The upper half of a prosthetic foot's outer cover gives a right foot its natural shape, 285 mm long with toes, and fills the shoe. Positions are from the floor under the shank, x forward. Inside is a spring assembly in a sock: 55 mm wide from x -53 to 127 at z 16, then x -66 to 84 at z 45, and 56 wide from x -63 to 50 at z 76. A flat leaf, 49 wide with its sock and topped at z 16, reaches from x -65 to 157. A separate sole half meets the cover along a line at z 28 at the heel, 34 at mid-foot and 10 under the ball, and ends near x 161. Body weight passes through the sole; shoe pressure, bending at each step and water remain. 1,500 a year.

The cover must flex with the springs, feel like a foot in the shoe and add little mass, so it is moulded in soft polyurethane foam. Making it apart from the sole opens the cavity from below, and a plain core can form it without stretching the foam off.

The outside runs from x -80 at the heel to 205 at the big toe, and the ankle opening ends at z 87. The side walls are about 6 mm thick near the top and mostly thicker lower down, but only about 5 beside the heel at z 57. The five toes are separate shapes with nails sunk 0.6 mm.

The pocket fits the flat leaf with its sock, and the toe end closes over the leaf's tip, so the tip cannot lift out of the cover at push-off. At the top, the last 3 mm step inward by 0.8 mm, which narrows the gap at the sock's sides. The front of the joint leans 5°, so the mould halves shut on a slope and do not scrape.

The model, in build123d:

```python
"""Foot shell."""

import functools
import math
from bisect import bisect
from build123d import *

UP = (0, 0, 1)
DOWN = (0, 0, -1)
TOE_SEAT_X = 77
SOLE_Z, SOCK_T, HEEL_W, HEEL_T, HEEL_SEAT_T = 5, 1, 47, 9, 7
HEEL_TOP = SOLE_Z + SOCK_T + HEEL_T
HEEL_PLAN = [(-64, 16, 14), (25, HEEL_W / 2, 30), (47, HEEL_W / 2, 30), (90, 16, 30), (156, 16, 14)]
HEEL_TAPER = [(-70, 2.8), (-20, 6.2), (26, HEEL_T), (46, HEEL_T), (TOE_SEAT_X, HEEL_SEAT_T), (113, HEEL_SEAT_T), (162, 2.8)]  # x and thickness; its top is flat
POCKET_TOP = HEEL_TOP + SOCK_T  # up to here cover and sole fit the flat leaf; above, the sole's heel lip and this half's toes close over the leaf's ends
FOREFOOT_X, FOREFOOT_FLOOR = 65, 9.5
SHELL_ROOM = [(POCKET_TOP, -55, 130, 29.4, 6), (19, -56, 130, 29.4, 6), (24, -64, 127, 29.4, 5.6), (32, -69, 113, 29.4, 4.6), (45, -68.5, 88, 29.2, 3.4), (60, -67.5, 67, 29.1, 2.8), (76, -65, 53, 29, 2.3), (88, -64, 50, 29, 2)]
SEAM = [(-120, 28), (-80, 28), (-63, 29), (-22, 32.5), (5, 34.5), (25, 33), (48, 25), (70, 16.5), (92, 11.5), (113, 10), (145, 11.5), (170, 13.5), (205, 16.5), (250, 16.5)]  # along the crease, then through the toes
SOLE_PLAN = [(-130, -90, 0), (82, -90, 0), (161.2, -16, 8), (161.2, 16, 8), (149, 27, 8), (149, 90, 0), (-130, 90, 0)]
SOLE_LEAN = 5  # the sole's front end leans back, so that the halves of its mould shut at this angle
SHELL_H, SHELL_EDGE, HEEL_FULLNESS, RIM_H, RIM_STEP, RIM_LIP = 87, 1.2, 3.5, 3, 0.8, 0.8
SHELL_RINGS = [  # from the heel round the outer side to the toes and back; the third ring is the crease over the sole
    [(x, y, 0) for x, y in ((-60, 0), (-50, -17), (-20, -22), (25, -24), (70, -34), (110, -42), (138, -30), (152, 5), (140, 32), (105, 34), (65, 24), (25, 21), (-20, 21), (-50, 17))],
    [(-73, 0, 6), (-59, -25, 6), (-22, -31, 7), (25, -34, 8), (70, -44, 5), (112, -51, 3), (146, -38, 4), (166, 5, 5), (152, 38, 5), (108, 41, 3), (66, 35, 5), (25, 32, 7), (-22, 31, 7), (-59, 25, 6)],
    [(-80, 0, 27), (-63, -28, 28), (-22, -37, 31), (25, -40, 32), (70, -49, 15), (113, -55, 9), (149, -42, 11), (172, 5, 13), (156, 41, 12), (110, 46, 9), (68, 42, 15), (25, 38, 32), (-22, 37, 31), (-63, 28, 28)],
    [(-78, 0, 42), (-62, -27, 42), (-22, -35, 44), (23, -38, 44), (64, -44, 30), (106, -48, 22), (139, -34, 22), (158, 6, 25), (146, 37, 27), (106, 42, 26), (65, 40, 32), (24, 37, 45), (-22, 35, 44), (-62, 27, 42)],
    [(-75, 0, 56), (-60, -25, 56), (-23, -34, 57), (19, -36, 56), (53, -37, 46), (84, -34, 39), (108, -19, 38), (121, 7, 40), (112, 27, 41), (88, 35, 42), (58, 36, 48), (21, 36, 57), (-23, 34, 57), (-60, 25, 56)],
    [(-72, 0, 72), (-58, -23, 72), (-25, -34, 72), (11, -35, 71), (38, -32, 66), (59, -25, 63), (75, -12, 63), (81, 5, 64), (76, 20, 64), (62, 29, 64), (42, 33, 67), (13, 35, 72), (-25, 34, 72), (-58, 23, 72)],
    [(x, y, SHELL_H - RIM_H) for x, y in ((-70.5, 0), (-57, -22.3), (-27, -33.3), (3, -34.8), (26, -31.5), (44, -23), (55.5, -11), (59.5, 3), (54.5, 16.5), (43, 26), (26, 32), (3, 34.8), (-27, 33.3), (-57, 22.3))]]
TOES = [  # tip, length, half width, half height, turn inward, droop
    ((205, 29, 17), 76, 14, 12, 2, 1), ((199, 6.5, 15), 70, 11, 10.5, 2, 3), ((186, -13, 14), 64, 11, 10, 2, 4), ((171, -29, 13), 60, 10, 9.5, 2, 4), ((152, -43, 11), 54, 9.5, 9, 3, 3)]
NAIL_DEPTH = 0.6


def outline(corners, plane=Plane.XY, grow=0):
    with BuildSketch(plane) as sketch:
        with BuildLine():
            Polyline(*(c[:2] for c in corners), close=True)
        make_face()
        for u, v, radius in corners:
            if radius:
                fillet(sketch.vertices().sort_by_distance((u, v, 0))[0], radius)
        if grow:
            offset(amount=grow)
    return sketch.sketch


def both_sides(half):
    """The corners of an outline that is symmetric about its first axis."""
    return [(u, -v, radius) for u, v, radius in half] + half[::-1]


def spaced(a, b, steps):
    return [a + (b - a) * k / steps for k in range(steps + 1)]


def row_at(rows, z):
    """The sizes at z, on curves through the rows that never overshoot them."""
    k = min(max(bisect([r[0] for r in rows], z) - 1, 0), len(rows) - 2)
    rate = lambda i: [(b - a) / (rows[i + 1][0] - rows[i][0]) for a, b in zip(rows[i], rows[i + 1])]
    slope = lambda i: [2 * p * q / (p + q) if p * q > 0 else 0 for p, q in zip(rate(max(i - 1, 0)), rate(min(i, len(rows) - 2)))]
    h = rows[k + 1][0] - rows[k][0]
    t = (z - rows[k][0]) / h
    return [(1 + 2 * t) * (1 - t) ** 2 * a + t * (1 - t) ** 2 * h * p + t * t * (3 - 2 * t) * b + t * t * (t - 1) * h * q for a, b, p, q in zip(rows[k], rows[k + 1], slope(k), slope(k + 1))][1:]


def oval(x0, x1, y0, y1, fullness, turn):
    """A point on an oval between these limits; fullness 2 is an ellipse, 5 nearly a box."""
    c, s = math.cos(turn), math.sin(turn)
    r = (abs(c) ** fullness + abs(s) ** fullness) ** (-1 / fullness)
    return (x0 + x1) / 2 + (x1 - x0) / 2 * r * c, (y0 + y1) / 2 + (y1 - y0) / 2 * r * s


def loop(points):
    return Wire([Edge.make_spline(points, periodic=True, parameters=list(range(len(points) + 1)))])


def ring(z, x0, x1, y0, y1, fullness=2, count=20):
    return loop([(*oval(x0, x1, y0, y1, fullness, t), z) for t in spaced(0, math.tau, count)[:-1]])


def heel_leaf(grow=0.0):
    underside = [(x, HEEL_TOP - t - grow, 0) for x, t in HEEL_TAPER]
    with BuildPart() as leaf:
        extrude(outline(both_sides(HEEL_PLAN), grow=grow), HEEL_TOP + grow, dir=UP)
        extrude(outline([*underside, (underside[-1][0], 0, 0), (underside[0][0], 0, 0)], Plane.XZ), HEEL_W, both=True, mode=Mode.SUBTRACT)
    return leaf.part


def toe(length, half_width, half_height, less=0.0):
    """A toe along x with its tip at the origin: round at the end, with a slight waist, and tapering into the foot."""
    size = lambda share: (less - half_height * share, half_height * share - less, less - half_width * share, half_width * share - less)
    end = 1.2 * half_height
    rows = [(-length, 0.55), (-0.7 * length, 0.98), (-0.45 * length, 0.96), (-end, 1)]
    rings = [ring(z, *size(*row_at(rows, z)), 2.3, 12) for z in spaced(-length, -end, 12)]
    rings += [ring(-end + (end - less) * math.sin(t), *size(math.cos(t)), 2.3, 12) for t in spaced(0, 1.4, 4)[1:]]
    return Rot(0, 90, 0) * Solid.make_loft(rings)


@functools.cache
def shell_skin():
    lines = [loop(points) for points in SHELL_RINGS]
    with BuildPart() as skin:
        add(Solid(Shell([Face(lines[0]), *Shell.make_loft(lines[:3]).faces(), *Shell.make_loft(lines[2:]).faces(), Face(lines[-1])])).fix())
        rim = loop([Vector(p) - Vector(p[:2]).normalized() * RIM_STEP for p in SHELL_RINGS[-1]])
        extrude(Face(rim), RIM_H, dir=UP)
        fillet(skin.edges().sort_by(Axis.Z)[-1], SHELL_EDGE)
        for tip, length, half_width, half_height, turn, droop in TOES:
            with BuildPart(mode=Mode.PRIVATE) as nail:
                with BuildSketch():
                    with Locations((-0.85 * half_width, 0)):
                        RectangleRounded(1.2 * half_width, 1.1 * half_width, 0.4 * half_width)
                extrude(amount=2 * half_height)
                add(toe(length, half_width, half_height, NAIL_DEPTH), mode=Mode.SUBTRACT)
            add(Pos(*tip) * Rot(0, 0, turn) * Rot(0, droop, 0) * (toe(length, half_width, half_height) - nail.part))
    return skin.part


@functools.cache
def shell_room():
    def section(z, grow=0.0):
        rear, front, half, fullness = row_at(SHELL_ROOM, z)
        rear, front, half = rear - grow, front + grow, half + grow
        heel, forefoot = (rear, -rear, -half, half, min(fullness, HEEL_FULLNESS)), (-front, front, -half, half, fullness)
        return loop([(*oval(*(forefoot if math.cos(t) > 0 else heel), t), z) for t in spaced(0, math.tau, 32)[:-1]])

    with BuildPart() as forefoot:  # here the pocket's walls end with the sole
        extrude(Face(section(POCKET_TOP)), POCKET_TOP - FOREFOOT_FLOOR, dir=DOWN)
        split(bisect_by=Plane.YZ.offset(FOREFOOT_X))
    with BuildPart() as room:
        add(Solid.make_loft([section(z) for z in spaced(POCKET_TOP, SHELL_H - RIM_H, 24)]))
        add(heel_leaf(SOCK_T))
        add(forefoot.part)
        extrude(Face(section(SHELL_H - RIM_H, -RIM_LIP)), RIM_H + 1, dir=UP)  # within the rim's lip
    return room.part


@functools.cache
def under_seam():
    with BuildPart() as under:
        with BuildSketch(Plane.XZ):
            with BuildLine():
                Spline(*SEAM)
                Polyline(SEAM[-1], (SEAM[-1][0], -50), (SEAM[0][0], -50), SEAM[0])
            make_face()
        extrude(amount=100, both=True)
    return under.part


def sole_region():
    with BuildPart() as region:
        extrude(outline(SOLE_PLAN, Plane.XY.offset(-SHELL_H / 2)), SHELL_H, dir=UP)
        draft(region.faces().filter_by(Plane.XY, reverse=True), Plane.XY, SOLE_LEAN)
        add(under_seam(), mode=Mode.INTERSECT)
    return region.part


mode = Mode.SUBTRACT

with BuildPart() as shell:
    add(shell_skin())
    add(shell_room(), mode=Mode.SUBTRACT)
    add(sole_region(), mode=mode)

result = shell.part
```
